- One of two equal rails that touch the work under a magnetic gripper. They face each other across x = 0 and carry opposite poles.
- Datum: middle of the working face, z up, y along the rails.
- The steel housing above has its foot at z = 11, reaches x = 48 and y = ±88.75, and offers M8 threads 15 deep at x = 35, y = 0 and ±79.25.
- Two 72 mm closing discs sit in that foot at x = 0, y = ±39.625. Their rims need backing.
- Work: flat plate, and pipe of 30 to 80 mm lying along y.
- Load per rail: 4,180 N pull, and 1,795 N sideways at worst.
- The available flux, about 5.8 mWb a pole, should give the most pull on plate.
- Scraping contact, shop dust. 600 a year.

For a fixed flux, pull rises as the contact area falls, so I take away face wherever the work doesn't need it. The rail starts as a bar 43 × 177.5 × 11 of S235, milled, ground on both faces for close contact and zinc plated.

A bevel 30 degrees from the face forms half of a 120-degree V. It runs from 5 to 22.3 mm off centre. Pipe touches at half its radius, so the flank itself suits up to 89 mm, and the housing overhead limits small pipe to about 25.

Two arcs of 35 mm radius clear the middle under the magnets, yet still overlap each disc's rim by 1 mm. About 3,150 mm² of flat remains.

Three M8 low-head screws sit in 14 mm counterbores 6 deep, so their heads stay clear of the work. At full pull each takes 4,180 / 3 = 1,390 N.

The model, in build123d:

```python
"""Pole shoe. One pole's rail. The pair forms a V for pipe and two flat faces for plate."""

from math import radians, tan
from build123d import *

SIDES = (-1, 1)
M8_CLEAR = 9
WIDTH, LENGTH = 96, 177.5
PITCH = 79.25
REAR, FRONT = PITCH / 2, -PITCH / 2
AXES = [(0, REAR), (0, FRONT)]
SCREW_ROW = 35
SCREWS = [(s * SCREW_ROW, y) for y in (-PITCH, 0, PITCH) for s in SIDES]  # one pattern for shoes and housings
SHOE_T = 11
SHOE_GAP, SHOE_LAND, VEE = 10, 1, 120
VEE_RUN = (SHOE_T - SHOE_LAND) * tan(radians(VEE / 2))
SHOE_BORE_D, SHOE_BORE_DEPTH = 14, 6  # for DIN 7984 M8
MAGNET_D = 70


def facing(at, normal):
    """A place on a face, with z along its outward normal."""
    return Plane(origin=at, z_dir=normal).location


def on_underside(spots, z=0):
    return [facing((x, y, z), (0, 0, -1)) for x, y in spots]


def shoe_outline():
    with BuildSketch() as plan:
        with Locations((SHOE_GAP / 2, 0)):
            Rectangle((WIDTH - SHOE_GAP) / 2, LENGTH, align=(Align.MIN, Align.CENTER))
        with Locations(AXES):
            Circle(MAGNET_D / 2, mode=Mode.SUBTRACT)  # keeps the flux out of the middle
    return plan.sketch


with BuildPart() as shoe:
    extrude(shoe_outline(), SHOE_T)
    with BuildSketch(Plane.XZ) as bevel:
        Polygon((SHOE_GAP / 2, 0), (SHOE_GAP / 2 + VEE_RUN, 0), (SHOE_GAP / 2, SHOE_T - SHOE_LAND), align=None)
    extrude(bevel.sketch, LENGTH, both=True, mode=Mode.SUBTRACT)
    with Locations(on_underside(SCREWS[1::2])):
        CounterBoreHole(M8_CLEAR / 2, SHOE_BORE_D / 2, SHOE_BORE_DEPTH)

result = shoe.part
```
